On a press brake, a glass scale must show how far the ram stands from the lower beam, although the side frames stretch under 750 kN each. Design its support: heights are from the floor and depths from the bend line. The lower beam's rear face lies 38 mm back and ends at 1,230 mm; the scale's back lies 184 mm back, from 1,880 to 2,580 mm, on M8 screws at 1,900 and 2,560 mm. Sheets pass in between, up to 400 mm back, at heights of 1,100 to 1,850 mm, through the side frames' throat, whose rear corners are rounded to 110 mm; a side frame stands 34 mm beside the support. It carries only the 1.3 kg scale, but the ram shakes it; 120 a year.

The scale must follow the lower beam and nothing else, so the support stands on the beam alone and never touches the side frame. It has to go round the sheet's path, which makes it a C.

I cut it in one piece from 25.4 mm S235 plate and weld it to the beam's rear face with a foot 200 mm high, from 880 to 1,080 mm. The upright runs from 420 to 580 mm back, 20 mm clear of the deepest sheet. At 160 mm deep it is far stronger than a 1.3 kg scale needs; the depth is there against shaking. Above the sheet's path it comes forward to a straight edge 184 mm back for the scale, and tapers to 70 mm at the top.

The inner corners are rounded to 110 mm. Two M8 threads, 19 mm deep, go into the plate's edge.

CAD program (FreeCAD, mm):

```python
"""Scale bow."""

import math
import FreeCAD as App
import Part
from FreeCAD import Vector

PITCH = {3: 0.5, 4: 0.7, 5: 0.8, 6: 1, 8: 1.25, 10: 1.5, 12: 1.75, 16: 2, 20: 2.5, 24: 3}  # ISO 261, coarse
TAP_DRILL = {3: 2.5, 4: 3.3, 5: 4.2, 6: 5, 8: 6.8, 10: 8.5, 12: 10.2, 16: 14, 20: 17.5, 24: 21}
PLATE_25 = 25.4
PLATE_76 = 76.2
BACK = Vector(0, 1, 0)


def tan(angle):
    return math.tan(math.radians(angle))


def slab(points, x0, x1):
    """An outline through corners (y, z), extruded from x0 to x1."""
    corners = [Vector(x0, y, z) for y, z in points]
    return Part.Face(Part.makePolygon(corners + corners[:1])).extrude(Vector(x1 - x0, 0, 0))


def rounded(shape, corners, radius):
    """The slab with its edges at those corners (y, z) filleted."""
    edges = [e for e in shape.Edges
             if any(e.CenterOfMass.distanceToPoint(Vector(0, y, z)) < 0.01 for y, z in corners)]
    return shape.makeFillet(radius, edges)


def tapped(shape, places, thread, depth):
    """Blind threads, with the tap drill's run-out and point below them."""
    core, end = TAP_DRILL[thread] / 2, depth + 3 * PITCH[thread]
    for place in places:
        hole = Part.makeCylinder(thread / 2, depth, place, BACK).multiFuse([
            Part.makeCylinder(core, end, place, BACK),
            Part.makeCone(core, 0, core / tan(59), place + BACK * end, BACK),
        ]).removeSplitter()
        shape = shape.cut(hole)
    return shape


BEAM_FACE = PLATE_76 / 2
THROAT, THROAT_Z = 400, (1100, 1850)
SCALE_Y = (160, 184)
SCALE_Z = (1880, 2580)
SCALE_SCREWS = [Vector(0, SCALE_Y[0], z) for z in (SCALE_Z[0] + 20, SCALE_Z[1] - 20)]


def make_scale_bow():
    """Stands on the lower beam and reaches round the throat, free of the side frame: the scale on it doesn't see the frame open."""
    foot, inner = (880, THROAT_Z[0] - 20), THROAT + 20
    bow = slab([(BEAM_FACE, foot[0]), (inner + 160, foot[0]), (inner + 160, SCALE_Z[0] + 100), (SCALE_Y[1] + 70, SCALE_Z[1]), (SCALE_Y[1], SCALE_Z[1]), (SCALE_Y[1], SCALE_Z[0]),
                (inner, SCALE_Z[0]), (inner, foot[1]), (BEAM_FACE, foot[1])], -PLATE_25 / 2, PLATE_25 / 2)
    bow = rounded(bow, [(inner + 160, foot[0])], 120)
    bow = rounded(bow, [(inner, SCALE_Z[0]), (inner, foot[1])], 110)
    return tapped(bow, [screw + BACK * (SCALE_Y[1] - SCALE_Y[0]) for screw in SCALE_SCREWS], 8, 19)


result = make_scale_bow()
Part.show(result)
```
